Inside a ball-shaped robot one piece must hold everything together. Millimetres: floor z = 0, centre x = y = 0, y rearward. Stay within 45 of (0, 0, 41.7).

- Battery, 52 × 34 × 13, on 0.5 tape, with 1.5 above it to swell. Its lead, 4.4 wide, leaves backward at x 23, z 40.
- Lower board: top at z 29.4, with 2 free above it; screws at (0, ±23.2), 4.4 holes at (±15, ±22.2).
- Upper board: underside z 47.8, screws at (±15, ±22.2), slots 5.4 wide from its edges in to (0, ±23.2) for the spreader's posts.
- Heat spreader: underside z 51.4, screws at (0, ±23.2).
- Lower shell: seats at z 25.9, screws from below at (±15, ±22.2).
- Cap: four 4.8 posts, feet at (±31.2, −9 and 13, 63.5), leaning 25° back, screwed from below; up to 25 N on any one.
- Face unit: side screws at x ±23.7, y −28.5 and −23.5, z 44.
- Infrared receiver, 20 × 7, facing back at z 63.

All screws are 2 mm thread-forming. Two tool slides at most; 60,000 a year.

The battery fills the middle, so the frame is a cradle round it: 53 × 35 mm inside, with 1.4 walls. Its floor lies between z = 31.4 and 32.8, which clears the lower board by 2 and leaves the cell its 1.5 to swell.

Four posts stand beside the cradle. Their 4 mm spigots pass through the lower board to the shell's seats, and their tops carry the upper board. Two more posts carry the spreader. Pilot holes are cored from both ends with a web between them, so one post takes two screws.

Four towers reach out to the cap's posts. Each has a 1.6 shelf square to its post and a fence that locates it. A tower is weakest at its foot, where its 1.9 plate stands on only 1.4 of cradle wall, over 9.2 mm of width. With 25 N along one post, the upright part bends the foot outward with 22.7 × 3.88 = 88 N·mm, or 29 MPa. The lean adds 10.6 × 19.5 = 206 N·mm along the plate, or 10 MPa, and the direct load makes it about 41 MPa. PC-ABS yields at about 55, so it bears that, but with little to spare at a sharp step. Before the tool is cut, the plate should run on at its full 1.9 for 5 mm down the cradle's outside, which brings the foot to about 24 MPa. PC-ABS also takes thread-forming screws well.

The mould parts at the cradle's rim, z = 44. Two slides form the shelves' undersides and the face unit's screw holes.

The model, in CadQuery:

```python
"""Frame."""

from math import cos, radians, sin, tan
import cadquery as cq

DRAFT = 0.6
PILOT_D, CLEAR_D, BOSS_D = 1.6, 2.3, 4.3
ROOF_Z, BAY_WALL = 24.6, 1.8
POST_X, POST_Y, POST_RECESS = 15, 22.2, 0.5  # frame posts
CAP_LEAN = 25
CAP_POST_X = 31.2
CAP_POST_Y = (-9, 13)
CAP_POST_Z = 63.5
CAP_POST_D = 4.8
BOARD_T = 1.2
MOTION_Z = 28.2
MAIN_Z = 47.8
CRADLE_X, CRADLE_Y, CRADLE_Z, CRADLE_RIM, FRAME_WALL = 26.5, 17.5, 31.4, 44, 1.4
POST_D, SPIGOT_D, MID_POST_Y = 5.2, 4, 23.2
TOWER_X, TOWER_HALF, SHELF_X, SHELF_T, FENCE_H, GUSSET_T = 28.5, 4.4, 34.2, 1.6, 1.2, 1.3
CHEEK_X, CHEEK_BOSS_L, CHEEK_HOLES = 23.7, 4.8, (-28.5, -23.5)
BACK_X = 4.5
BACK_Y = 27
BACK_TOP = 67
CHIP_H = 0.9
THERMAL_PAD_T, THERMAL_SQUEEZE = 2, 0.5
SPREADER_Z = MAIN_Z + BOARD_T + CHIP_H + THERMAL_PAD_T - THERMAL_SQUEEZE
SIDES = (1, -1)

POSTS = [(sx * POST_X, sy * POST_Y) for sx in SIDES for sy in SIDES]
MID_POSTS = [(0, s * MID_POST_Y) for s in SIDES]


def block(x, y, z, draft=DRAFT):
    """A block between pairs of coordinates. It has its size at the first z, and grows by the draft toward the second."""
    height = abs(z[1] - z[0])
    growth = 2 * height * tan(radians(draft))
    plane = cq.Plane(origin=(sum(x) / 2, sum(y) / 2, z[1]), xDir=(1, 0, 0), normal=(0, 0, z[0] - z[1]))
    return (
        cq.Workplane(plane)
        .rect(abs(x[1] - x[0]) + growth, abs(y[1] - y[0]) + growth)
        .extrude(height, taper=draft)
    )


def turned(*profile):
    """A solid of revolution about z through points (radius, z)."""
    return cq.Workplane("XZ").polyline(profile).close().revolve(360, (0, 0, 0), (0, 1, 0))


def prism(points, x):
    """An outline of points (y, z), drawn along x from one place to the other."""
    return cq.Workplane("YZ", origin=(x[0], 0, 0)).polyline(points).close().extrude(x[1] - x[0])


def spindle(d, z, parting):
    """A post that passes a mould's parting: it has its size at its longer end, and is thickest at the parting."""
    slope = tan(radians(DRAFT))
    waist = d / 2 + max(parting - z[0], z[1] - parting) * slope
    return turned(
        (0, z[0]),
        (waist - (parting - z[0]) * slope, z[0]),
        (waist, parting),
        (waist - (z[1] - parting) * slope, z[1]),
        (0, z[1]),
    )


def peg(d, z, draft=DRAFT):
    """A round post or cored hole on the z axis. It has its size at the first z, and grows by the draft toward the second."""
    return turned((0, z[0]), (d / 2, z[0]), (d / 2 + abs(z[1] - z[0]) * tan(radians(draft)), z[1]), (0, z[1]))


def on_shelf(post_y, along, above):
    """A point (y, z) of a tower's shelf, which lies square to the cap's post."""
    lean = radians(CAP_LEAN)
    return (
        post_y + along * cos(lean) + above * sin(lean),
        CAP_POST_Z - along * sin(lean) + above * cos(lean),
    )


def under_shelf(post_y, y):
    return y, CAP_POST_Z - SHELF_T / cos(radians(CAP_LEAN)) - (y - post_y) * tan(radians(CAP_LEAN))


def tower(side, y):
    """A tower for one of the cap's posts: a plate, a shelf with a fence that locates the post, and a gusset."""
    front = on_shelf(y, -CAP_POST_D / 2 - 1.4, 0)
    fence = on_shelf(y, CAP_POST_D / 2 + 0.1, FENCE_H)
    back = y + TOWER_HALF
    top = under_shelf(y, back)[1] + 1

    plate = block(
        (side * CRADLE_X, side * (TOWER_X + 1)), (y - TOWER_HALF, back), (front[1], CRADLE_RIM)
    ).cut(cq.Workplane("YZ", origin=(side * TOWER_X, 0, 0)).rect(200, 200).extrude(side * 5))

    shelf = prism(
        [
            front,
            on_shelf(y, CAP_POST_D / 2 + 0.1, 0),
            fence,
            (back - 0.1, fence[1]),
            under_shelf(y, back),
            under_shelf(y, front[0]),
        ],
        sorted((side * TOWER_X, side * SHELF_X)),
    )

    gusset_h = top - (CRADLE_RIM + 3)
    gusset = (
        cq.Workplane("YZ", origin=(side * TOWER_X, back - GUSSET_T / 2, top))
        .moveTo(0, -gusset_h / 2)
        .rect(GUSSET_T, gusset_h)
        .workplane(offset=side * (SHELF_X - TOWER_X))
        .moveTo(0, -1)
        .rect(GUSSET_T - 0.2, 2)
        .loft(ruled=True)
    )

    slot = (
        cq.Workplane("XY", origin=(side * CAP_POST_X, on_shelf(y, 0, -SHELF_T / 2)[0], CAP_POST_Z - 4))
        .slot2D(CLEAR_D + 0.5, CLEAR_D, 90)
        .extrude(6)
    )
    return plate.union(shelf).union(gusset).cut(slot)


def cheek_pegs(side, d):
    """The bosses or pilot holes of one cheek, which lie along x."""
    return (
        cq.Workplane("YZ", origin=(side * (CHEEK_X - CHEEK_BOSS_L), 0, 0))
        .pushPoints([(y, CRADLE_RIM) for y in CHEEK_HOLES])
        .circle(d / 2)
        .extrude(side * CHEEK_BOSS_L)
    )


def cell_room():
    return block((-CRADLE_X, CRADLE_X), (-CRADLE_Y, CRADLE_Y), (CRADLE_Z + FRAME_WALL, BACK_TOP + 5))


def lead_notch():
    return block((20.5, 25.5), (CRADLE_Y - 1, CRADLE_Y + 3), (CRADLE_RIM - 6, BACK_TOP), 3)


def frame_pilots(way):
    """The cored holes that open upward (1) or downward (-1); a web stays between each pair."""
    ends = {1: (MAIN_Z, SPREADER_Z), -1: (ROOF_Z + BAY_WALL - POST_RECESS, MOTION_Z + BOARD_T)}[way]
    return [
        peg(PILOT_D, (end, web + way * 0.6), -DRAFT).translate((x, y, 0))
        for places, web, end in zip((POSTS, MID_POSTS), (37, 40), ends)
        for x, y in places
    ]


def make_frame():
    wall, rim, board_top = FRAME_WALL, CRADLE_RIM, MOTION_Z + BOARD_T
    outer_x, outer_y, foot = CRADLE_X + wall, CRADLE_Y + wall, ROOF_Z + BAY_WALL - POST_RECESS

    frame = block((-outer_x, outer_x), (-outer_y, outer_y), (CRADLE_Z, rim))
    # shelves that tie the posts
    frame = frame.union(block((1 - POST_X, POST_X - 1), (-POST_Y - 1.5, BACK_Y + wall + 0.3), (rim - wall, rim)))
    # wall for the rear docking receivers
    frame = frame.union(block((-BACK_X, BACK_X), (BACK_Y, BACK_Y + wall - 0.2), (BACK_TOP, rim)))
    for x, y in POSTS + MID_POSTS:
        frame = frame.union(block((x - 0.5, x + 0.5), (y, y * CRADLE_Y / abs(y)), (CRADLE_Z + 0.5, rim)))
    for x, y in POSTS:
        frame = frame.union(spindle(POST_D, (board_top, MAIN_Z), rim).translate((x, y, 0)))
        frame = frame.union(peg(SPIGOT_D, (foot, board_top)).translate((x, y, 0)))
    for x, y in MID_POSTS:
        frame = frame.union(spindle(BOSS_D, (board_top, SPREADER_Z), rim).translate((x, y, 0)))
    for side in SIDES:
        for y in CAP_POST_Y:
            frame = frame.union(tower(side, y))
    for sx in SIDES:
        frame = frame.union(
            block((sx * (CHEEK_X - 1.7), sx * (CHEEK_X - 0.4)), (CHEEK_HOLES[0], -CRADLE_Y), (rim - 5, rim))
        )
        frame = frame.union(cheek_pegs(sx, BOSS_D))

    frame = frame.cut(cell_room()).cut(lead_notch())
    for side in SIDES:
        frame = frame.cut(cheek_pegs(side, PILOT_D))
    for way in SIDES:
        for hole in frame_pilots(way):
            frame = frame.cut(hole)
    return frame


result = make_frame()
```
